Pulling on a plug's thin cable must not load its solder joints. This part clamps the cable, in its rubber bushing, against the plug's backshell. Take the cable's axis as datum.
- Bushing: 11.6 mm across, round a 6 mm cable. The backshell's seat on the far side is 11.2 mm across.
- Backshell: two M3 threads, 20 mm apart, one on each side of the cable. Their faces lie 1.1 mm beyond the axis. The clamp must tighten on the rubber and never on these faces.
- Under the screw heads: spring washers 7 mm across, and on one side also a ring lug for the cable's screen, which is earthed here.
- Room along the cable: 8 mm, centred on the screws.
- Pull along the cable: 50 N.
- Cleanroom air, 0 to 60 C, wiped with isopropyl alcohol.
- 2,000 a year.

The saddle is a small arch with two ears, die-cast in zinc so that only its two 3.4 mm screw holes remain to be drilled. The olive passivation conducts, as the screen's lug sits on one ear.

The seat is 11.2 mm across for an 11.6 mm bushing, so it bites 0.2 mm into the rubber. The ears stop 1 mm short of the cable's axis. With the backshell's faces 1.1 mm beyond it, a gap of 2.1 mm remains, and all the screws' force goes into the bushing. Whether that holds 50 N is to be tested.

The die parts in the middle of the 7 mm width, and the sides and seat have 1.5 degrees of draft from there. The seat is therefore tightest at its middle and opens toward both edges.

The arch is 1.9 mm thick at the middle of its width. At the height of the screw heads it is 12 mm wide, which leaves 0.5 mm beside each washer. The ears are 3.5 mm thick.

The model, in FreeCAD:

```python
"""Branch saddle."""

import FreeCAD as App
import Part
from FreeCAD import Vector
from math import radians, tan

SQUEEZE, GAP = 0.4, 1  # a clamp's bite on rubber, and half the gap that it leaves to tighten
DRAFT = 2
M3_CLEAR = 3.4
B_CLAMP_SPAN = 20
B_CLAMP_W = 7
B_EAR = 4.5
B_SADDLE_WALL = 1.7
BUSH_D = 11.6


def rod(d, z0, z1, d1):
    """A round step about z, tapering to d1."""
    return Part.makeCone(d / 2, d1 / 2, z1 - z0, Vector(0, 0, z0))


def taper(depth, angle=DRAFT):
    """What draft takes off a width or diameter."""
    return 2 * depth * tan(radians(angle))


def rounded_rectangle(length, height, radius, centre):
    """A rectangular wire with round corners, parallel to XY."""
    x, y = length / 2 - radius, height / 2 - radius
    corners = [(x, y), (-x, y), (-x, -y), (x, -y)]
    arcs = [
        Part.makeCircle(radius, centre + Vector(cx, cy, 0), Vector(0, 0, 1), 90 * i, 90 * (i + 1))
        for i, (cx, cy) in enumerate(corners)
    ]
    edges = []
    for arc, following in zip(arcs, arcs[1:] + arcs[:1]):
        edges += [arc, Part.makeLine(arc.Vertexes[-1].Point, following.Vertexes[0].Point)]
    return Part.Wire(edges)


seat = BUSH_D
span = B_CLAMP_SPAN
gap = GAP
ear = B_EAR
wall = B_SADDLE_WALL
width = B_CLAMP_W
holes = (M3_CLEAR, M3_CLEAR)

lean = taper(width / 2, 1.5)
middle = (gap + ear) / 2

# Upper half of the saddle, drafted away from z = 0
saddle = rod(seat + 2 * wall, 0, width / 2, seat + 2 * wall - lean)
saddle = saddle.common(Part.makeBox(2 * seat, seat, width, Vector(-seat, middle, -width / 4)))
ears = Part.makeLoft(
    [
        rounded_rectangle(span + width, ear - gap, 1, Vector(0, middle, 0)),
        rounded_rectangle(span + width - lean, ear - gap - lean, 1 - lean / 2, Vector(0, middle, width / 2)),
    ],
    True,
    True,
)
saddle = saddle.fuse(ears).removeSplitter()
saddle = saddle.cut(rod(seat - SQUEEZE, 0, width / 2, seat - SQUEEZE + lean))

saddle = saddle.fuse(saddle.mirror(Vector(0, 0, 0), Vector(0, 0, 1))).removeSplitter()
for x, d in zip((-span / 2, span / 2), holes):
    saddle = saddle.cut(Part.makeCylinder(d / 2, 2 * ear, Vector(x, 0, 0), Vector(0, 1, 0)))

result = saddle
Part.show(result)
```
